Behind a robot's base sits a housing for the plug connections. It also holds the fixed stop of the turning axis. Datum: turning axis and floor; x rearward, y sideways, z up.

- Front: flat base pad at x 134, cable window 104 × 116 mm (z 44 to 160), M6 threads at y ±60, z 54 and 170, and 10 mm dowels at y ±38, z 189, standing out 8 mm.
- Rear: lid 147 × 181 mm centred at z 112, seat at x 181, M4 screws at y ±65 and 82 mm above and below centre.
- At least 30 mm clear depth under the lid.
- Stop: x 137.5 to 165.5, widening from 15.2 to 24.1 mm, foot at z 179, M6 screw at x 156. The drive's peak torque pushes it with 2.06 kN sideways at z 213.5. It must also stop the arm from 240°/s with 6 kg at 1.06 m; a 5 mm rubber pad on each side softens the blow.
- An M4 earth screw inside.
- A rotating lug passes at z 206.
- IP54; 300 a year.

A deep box with a heavy lump for the stop suits a sand casting. With its open side to the rear and 1.2° draft, it leaves the mould without a core. Both faces are then milled.

The walls are 5 mm at the rim and the floor is 9.5 mm, spot-faced to 8 mm under the M6 heads. This leaves 37.5 mm of depth. The top stays at z 203.5, 2.5 mm under the lug.

The stop stands in a socket about 24 mm deep, cut in a boss 44 mm wide, so at least 9 mm of metal backs each side. The drive's push acts 24.5 mm above the dowels. Each takes 1.03 kN of shear and about 0.66 kN from the tilting couple over their 76 mm spacing, 1.2 kN together. On 10 × 8 mm that is 15 MPa, which the casting bears easily. The dowel holes are 10.1 mm, a slip fit.

The turntable's lug is still rigid, and at full speed it hits harder than the casting can bear. The 6 kg load alone then carries 59 J. Even if the pad gave its whole 5 mm, its rising force would peak near 24 kN. That is about 180 MPa at the dowels, where cast A356-T6 yields at some 165 MPa, and the arm's own mass adds to it. So something must give way further. The stop can't: it would need about 30 mm to each side, and after some 25 mm its front edge would run into a dowel.

The turntable's designer is therefore asked for a lug that slips: a steel shoe on the rim, clamped under a fixed strip by screws in curved slots. It must slip at 8 to 14 kN, measured at the lug, and have 35 mm of way to each side. All but the lug itself stays within 135 mm of the axis, to pass the stop. Four M8 screws at 8.5 kN each, with friction of 0.2 on both faces at 118 mm radius, hold about 11 kN at the lug. Friction scatters, so each shoe is set by a pull on the bench.

With 20 kg m² allowed for arm and load, the blow is 175 J. At 8 kN, less the drive's 2.06 kN, the shoe takes this in 30 mm. At 14 kN the dowels see about 104 MPa, which the casting bears. The lug still meets the stop at 171°, so the axis keeps its travel. In such a blow it may overrun by up to 14° more, which the cables along the axis must bear, and the shoe must then be set back.

Until such a lug is fitted, the arm may run only if the controller has a safety-rated limit that slows the axis to 30°/s ahead of the stop. This spares the casting but does not meet the brief. It leaves 2.7 J. On a pad of about 3 kN/mm, with the drive still pushing, the peak is then about 7 kN, or 52 MPa at the dowels, which the casting bears.

Corner bosses carry the lid's blind threads, so the screws open no path into the box.

The part in FreeCAD (millimetres):

```python
"""Rear box."""

import FreeCAD as App
import Part
from FreeCAD import Vector
import math

J1_TRAVEL = (-170, 170)
DRAFT = 1.2  # degrees, on all castings
PLATE = 6.35
THREADS = {4: dict(pitch=0.7, drill=3.3), 6: dict(pitch=1, drill=5, clear=6.6, sink=11)}
DOWEL_SLIP = 0.1


def corners(u, v, x=0, y=0):
    return [(x + i * u, y + j * v) for i, j in ((1, 1), (-1, 1), (-1, -1), (1, -1))]


def depths(bolts):
    """How deep the tap and the drill's full diameter go for these screws."""
    run_out = 1.7 * THREADS[bolts["m"]]["pitch"]
    tap = round(bolts["length"] - bolts["grip"] + run_out, 1)
    return tap, round(tap + run_out, 1)


OVERRUN, BUFFER_T = 1, 5  # a buffer is touched so many degrees past the joint's travel
STOP_X, STOP_SEAT, STOP_TOP, STOP_R, STOP_PLAY = (137.5, 165.5), 179, 220, 3.5, 0.1  # J1: it stands deep in a socket of the rear box, which takes the blow
STOP_BOLTS = dict(points=[(156, 0)], m=6, length=40, grip=31)
STOP_BOSS = (44, 40)
PAD_X = 134
WINDOW_W, WINDOW_Z = 104, (44, 160)  # cable way into the rear box
GASKET_GAP = 1
BOX_X, BOX_W, BOX_Z, BOX_R, BOX_WALL, BOX_FLANGE = 181, 148, (21, 203), 5, 5, 8
BOX_MID, BOX_H = sum(BOX_Z) / 2, BOX_Z[1] - BOX_Z[0]
BOX_BOLTS = dict(points=corners(60, 58, 0, BOX_MID), m=6, length=20, grip=BOX_FLANGE)
BOX_DOWELS = dict(points=[(-38, 189), (38, 189)], d=10)  # take the J1 stop's blow into the base: 14 kN at most, but only once the turntable has a lug that slips
EARTH_BOLT = dict(points=[(-60, BOX_MID - 30)], m=4)
LID_BOLTS = dict(points=corners(65, 82, 0, BOX_MID), m=4, length=16, grip=PLATE + GASKET_GAP)
LUG_W = 18


def top(z):
    return App.Placement(Vector(0, 0, z), App.Rotation())


def back(x):
    """Local x runs along y, local y along z, and the normal along x."""
    return App.Placement(Vector(x, 0, 0), App.Rotation(Vector(1, 1, 1), 120))


def outline(points, inset=0):
    """A wire through these corners, counterclockwise; the third number rounds a corner."""
    arcs = []
    for i, (x, y, r) in enumerate(points):
        before, after = points[i - 1], points[(i + 1) % len(points)]
        p = Vector(x, y, 0)
        u = (p - Vector(before[0], before[1], 0)).normalize()
        w = (Vector(after[0], after[1], 0) - p).normalize()
        bend = math.atan2(u.x * w.y - u.y * w.x, u.dot(w))
        inward = Vector(-u.y - w.y, u.x + w.x, 0)
        p = p + inward * (inset / (1 + u.dot(w)))
        r -= math.copysign(inset, bend)
        setback = r * math.tan(abs(bend) / 2)
        middle = p + (w - u).normalize() * (r / math.cos(bend / 2) - r)
        arcs.append((p - u * setback, middle, p + w * setback))
    edges = []
    for i, arc in enumerate(arcs):
        edges.append(Part.Arc(*arc).toShape())
        edges.append(Part.LineSegment(arc[2], arcs[(i + 1) % len(arcs)][0]).toShape())
    return Part.Wire(edges)


def oblong(w, h, r, x=0, y=0):
    return [(px, py, r) for px, py in corners(w / 2, h / 2, x, y)]


def bore(plane, d, depth, at):
    return [Part.makeCylinder(d / 2, depth, Vector(u, v, -depth)).transformed(plane.toMatrix()) for u, v in at]


def tapped(plane, bolts):
    """Threads at their major diameter, which end in the tap drill's point."""
    (tap, drill), r = depths(bolts), THREADS[bolts["m"]]["drill"] / 2
    tools = []
    for u, v in bolts["points"]:
        tools += [
            Part.makeCylinder(bolts["m"] / 2, tap, Vector(u, v, -tap)),
            Part.makeCylinder(r, drill - tap, Vector(u, v, -drill)),
            Part.makeCone(0, r, 0.6 * r, Vector(u, v, -drill - 0.6 * r)),
        ]
    return [tool.transformed(plane.toMatrix()) for tool in tools]


def cleared(x, bolts, sink):
    """Clearance holes in the piece that lies on this face, with counterbores that reach sink above the heads' seats."""
    thread = THREADS[bolts["m"]]
    return (bore(back(x + bolts["grip"]), thread["clear"], bolts["grip"], bolts["points"])
            + bore(back(x + bolts["grip"] + sink), thread["sink"], sink, bolts["points"]))


def drafted(points, plane, height):
    """Extrudes an outline from a parting plane, with draft."""
    far = outline(points, abs(height) * math.tan(math.radians(DRAFT)))
    far.translate(Vector(0, 0, height))
    wires = [wire.transformed(plane.toMatrix()) for wire in (outline(points), far)]
    return Part.makeLoft(wires, True, True)


def base_window():
    return oblong(WINDOW_W, WINDOW_Z[1] - WINDOW_Z[0], 12, 0, sum(WINDOW_Z) / 2)


def box_opening():
    w, h = (BOX_W - 2 * BOX_WALL - 1) / 2, (BOX_H - 2 * BOX_WALL - 1) / 2
    u, v = LID_BOLTS["points"][0]
    u, v = u + 4.5 - 12, v - BOX_MID + 4.5 - 12  # inner sides of the lid screws' pads
    half = [
        (u, BOX_MID - h, 2.4),
        (u, BOX_MID - v, 5.5),
        (w, BOX_MID - v, 2.4),
        (w, BOX_MID + v, 2.4),
        (u, BOX_MID + v, 5.5),
        (u, BOX_MID + h, 2.4),
        (STOP_BOSS[0] / 2, BOX_MID + h, 2.4),  # boss round the stop block
        (STOP_BOSS[0] / 2, BOX_Z[1] - STOP_BOSS[1], 4),
    ]
    return half + [(-x, y, r) for x, y, r in half[::-1]]


def rear_box_skin():
    depth = BOX_X - PAD_X
    floor = PAD_X + BOX_FLANGE + 1.5
    box = drafted(oblong(BOX_W + 1, BOX_H + 1, BOX_R, 0, BOX_MID), back(PAD_X), depth)
    box = box.cut(drafted(box_opening(), back(BOX_X), floor - BOX_X))
    box = box.makeFillet(1.4, [e for e in box.Edges if abs(e.CenterOfMass.x - floor) < 1e-3])
    return box.cut(drafted(base_window(), back(floor), PAD_X - floor))


STOP_SLANT = 180 - J1_TRAVEL[1] - OVERRUN


def stop_half_width(x):
    """The block's faces lie parallel to the lug's as it meets them."""
    slant = math.radians(STOP_SLANT)
    return x * math.tan(slant) - (LUG_W / 2 + BUFFER_T) / math.cos(slant)


def stop_outline(play=0):
    half = [(x + k * play / 2, stop_half_width(x) + play / 2, STOP_R) for x, k in zip(STOP_X, (-1, 1))]
    return outline([(x, -y, r) for x, y, r in half] + half[::-1])


box = rear_box_skin()
box = box.cut(cleared(PAD_X, BOX_BOLTS, 2))
box = box.cut(bore(back(PAD_X + BOX_FLANGE + 2), THREADS[BOX_BOLTS["m"]]["sink"], 2, EARTH_BOLT["points"]))
box = box.cut(bore(back(PAD_X + BOX_FLANGE), EARTH_BOLT["m"], BOX_FLANGE, EARTH_BOLT["points"]))
box = box.cut(tapped(back(BOX_X), LID_BOLTS))
box = box.cut(bore(back(PAD_X + BOX_FLANGE + 2), BOX_DOWELS["d"] + DOWEL_SLIP, BOX_FLANGE + 2, BOX_DOWELS["points"]))
socket = Part.Face(stop_outline(STOP_PLAY)).extrude(Vector(0, 0, STOP_TOP - STOP_SEAT))
box = box.cut(socket.translated(Vector(0, 0, STOP_SEAT)))
box = box.cut(tapped(top(STOP_SEAT), STOP_BOLTS))

result = box
Part.show(result)
```
